- Stiffens the front face of a sheet-steel cabinet on a truck, which would otherwise drum on the road.
- The face is 430 wide, 1150 high and 3 mm thick, with folded upright edges of 7.5 outside radius.
- Two stiffeners lie level across it on the outside, 840 and 990 above the cabinet's foot.
- Nothing inside the cabinet may be disturbed.
- People brush past: no sharp corners, and no more than 10 mm proud.
- Spray and washing; water must not collect behind it.
- 40 a year.

A strip lying flat stiffens the sheet where it lies. With 6 mm of mild steel welded to a 3 mm face, the local thickness is 9, and if both bend as one, the stiffness there rises by 3³ = 27 times. An upright rib would be stiffer, but would stand further out and catch clothing.

Two strips alone do not keep the whole face from drumming: below the lower one, 840 × 430 of sheet stays bare. With its edges taken as hinged, its lowest pitch is only (1/430² + 1/840²) / (1/430² + 1/1150²) = 1.11 times that of the face without strips. So the cabinet's designer is asked to have two more of the same strip welded on, 280 and 560 above its foot, so that no bare field is higher than 280. Across the face, a strip bends as one with the 280 of sheet round it, and their middles lie 4.5 apart. With sections of 280 × 3 = 840 and 30 × 6 = 180, the two are (280 × 3³ + 30 × 6³ + 12 × 4.5² × 840 × 180 / 1020) / (280 × 3³) = 6.6 times as stiff as bare sheet and 1020 / 840 = 1.2 times as heavy. Bending across the face makes up (1/430²)² / (1/430² + 1/1150²)² = 0.77 of the bare face's stiffness at its lowest pitch, and the other 0.23 stays as it is, so the lowest pitch of the whole face rises about √((0.77 × 6.6 + 0.23) / 1.2) = 2.1 times. That takes four strips a cabinet, 80 a year instead of 40. All four are alike, and the model below is one of them.

The strip is 400 × 30, so each end stops 15 from the cabinet's edge and lies on flat sheet, clear of the 7.5 bend. Corners are rounded to 5.

It is laser-cut from S235 like the cabinet, welded along its edges and painted with it, which leaves no open gap for water. It has no holes, so nothing shows inside.

The part in CadQuery (millimetres):

```python
"""Cabinet rib."""

import cadquery as cq

WALL_T = 3
CABINET_W = 430
STRIP_W = 30


result = (
    cq.Workplane("XY")
    .rect(CABINET_W - 30, STRIP_W)
    .extrude(2 * WALL_T)
    .edges("|Z")
    .fillet(5)
)
```
